The rotating core of a motor encoder carries its code disc and must come off the motor shaft on site and go back at the same angle to the motor's eight poles. Measured from the hub's motor end, the shaft's 1 in 10 taper is 10 mm across at 3 mm and ends at 13 mm with an M4 thread, and a 2.5 mm cross pin, 14 mm long, lies at 1 mm; two bearings of 15 mm bore sit from 4.7 to 9.7 mm and from 11.2 to 16.2 mm, held by a 1 mm circlip on the motor side. A glass disc with a 16 mm bore, 1 mm thick, lies at 18.9 mm with a 1 mm ring magnet of the same bore on it, a board with an 8.5 mm hole begins at 22.5 mm, the speed is up to 6000 rpm, and 5,000 a year are needed.

A taper centres without play, which a disc read at high resolution needs. But at 1 in 10 it also locks itself, since its half angle is only 2.9°. So the web that takes the M4 screw's head has an M5 thread: with the M4 screw out, an M5 screw pushes against the shaft and lifts the hub off.

I turn it from 303, which machines well, doesn't rust and hardly disturbs the magnet. The journal is 15.006 mm, a light press in the bearings. A 17.5 mm shoulder stops the upper one, and a 14.3 mm groove holds the circlip below the lower.

A slot 2.6 mm wide and 2.7 mm deep takes the cross pin. The hub fits it in two positions half a turn apart, which are alike for eight poles, but the machine's own zero must be checked after refitting. The disc rests on a 24 mm flange. Its pilot is 15.8 mm, so the disc can be shifted until its tracks run true, and then bonded. The screw's head sinks into a 7.5 mm well and stays clear of the board.

The model, in FreeCAD:

```python
"""Encoder hub. The taper centres and drives it; its slot takes the shaft's cross pin, so that it goes back at the same pole angle."""

import FreeCAD as App
import Part
from FreeCAD import Vector

EDGE_BREAK = 0.3
REAR_BEARING, REAR_BEARING_AT = (25, 52, 15), 213  # 6205
FRAME_END_AT = 223
REAR_T = 6
PAD_H = 5
PAD_BOSS_H = 3
STUB_D = 10
STUB_NECK_L = 4.5
TAPER_L = 10
TAPER = 1 / 10
ENCODER_BEARING, ENCODER_BEARING_AT = (15, 24, 5), 234.2  # 6802
ENCODER_WAVE_GAP = 1.5
HUB_CLIP = (14.3, 3.6, 2.2, 1)
HUB_GROOVE_W = 1.1
LEAF_T = 0.3
BASE_LIP_T = 1
DISC_T = 1
DISC_LIFT = 1.7
DISC_PLAY = 0.2
HUB_AT, HUB_SHOULDER_D, HUB_FLANGE_D, HUB_FLANGE_T, HUB_WEB, HUB_WELL_D = 229.5, 17.5, 24, 1.2, 4, 7.5
HUB_SLOT_W, HUB_SLOT_DEPTH, TAPER_ROOM, JACK_M = 2.6, 2.7, 1, 5  # an M5 screw in the web lifts the hub off its taper
DISC_BORE = 16
TURN_MAGNET = (21, 1)
CAP_AT = FRAME_END_AT + REAR_T
LEAF_AT = CAP_AT + PAD_H + PAD_BOSS_H
BASE_AT = LEAF_AT + LEAF_T
STUB_AT = REAR_BEARING_AT + REAR_BEARING[2]
TAPER_AT = STUB_AT + STUB_NECK_L
SHAFT_END_AT = TAPER_AT + TAPER_L


def half_section(points):
    """The sketch of a round feature, through (radius, z)."""
    corners = [Vector(r, 0, z) for r, z in points]
    return Part.Face(Part.makePolygon(corners + corners[:1]))


def taper_r(station):
    """The encoder's seat, 1 in 10."""
    return (STUB_D - TAPER * (station - TAPER_AT)) / 2


ENCODER_BEARINGS_AT = (ENCODER_BEARING_AT, ENCODER_BEARING_AT + ENCODER_BEARING[2] + ENCODER_WAVE_GAP)
LIP_H = ENCODER_BEARINGS_AT[1] + ENCODER_BEARING[2] - BASE_AT
FLOOR_H = LIP_H + BASE_LIP_T
DISC_H = FLOOR_H + DISC_LIFT
HUB_JOURNAL_D = ENCODER_BEARING[0] + 0.006
HUB_GROOVE = (HUB_CLIP[0], ENCODER_BEARING_AT - HUB_GROOVE_W - HUB_AT, ENCODER_BEARING_AT - HUB_AT)
HUB_SHOULDER, HUB_SEAT = BASE_AT + LIP_H - HUB_AT, BASE_AT + DISC_H - HUB_AT
HUB_L = HUB_SEAT + DISC_T + TURN_MAGNET[1]
HUB_BORE_L = SHAFT_END_AT + TAPER_ROOM - HUB_AT


def hub_points():
    """Its outside, from the shaft's end to the disc's seat."""
    journal, shoulder, flange, c = HUB_JOURNAL_D / 2, HUB_SHOULDER_D / 2, HUB_FLANGE_D / 2, EDGE_BREAK
    return [(journal - c, 0), (journal, c), (journal, HUB_SHOULDER), (shoulder, HUB_SHOULDER), (shoulder, HUB_SEAT - HUB_FLANGE_T),
            (flange, HUB_SEAT - HUB_FLANGE_T), (flange, HUB_SEAT)]


pilot, well, c, (groove_d, groove_from, groove_to) = (DISC_BORE - DISC_PLAY) / 2, HUB_WELL_D / 2, EDGE_BREAK, HUB_GROOVE
hub = half_section([
    *hub_points(), (pilot, HUB_SEAT), (pilot, HUB_L - c), (pilot - c, HUB_L), (well, HUB_L), (well, HUB_BORE_L + HUB_WEB),
    (JACK_M / 2, HUB_BORE_L + HUB_WEB), (JACK_M / 2, HUB_BORE_L), (taper_r(HUB_AT + HUB_BORE_L), HUB_BORE_L),
    (taper_r(HUB_AT + c), c), (taper_r(HUB_AT) + c, 0)]).revolve(Vector(0, 0, 0), Vector(0, 0, 1), 360)
groove = half_section([
    (groove_d / 2, groove_from), (HUB_FLANGE_D, groove_from), (HUB_FLANGE_D, groove_to),
    (groove_d / 2, groove_to)]).revolve(Vector(0, 0, 0), Vector(0, 0, 1), 360)
slot = Part.makeBox(HUB_FLANGE_D, HUB_SLOT_W, HUB_SLOT_DEPTH, Vector(-HUB_FLANGE_D / 2, -HUB_SLOT_W / 2, 0))

result = hub.cut(groove).cut(slot).removeSplitter()
Part.show(result)
```
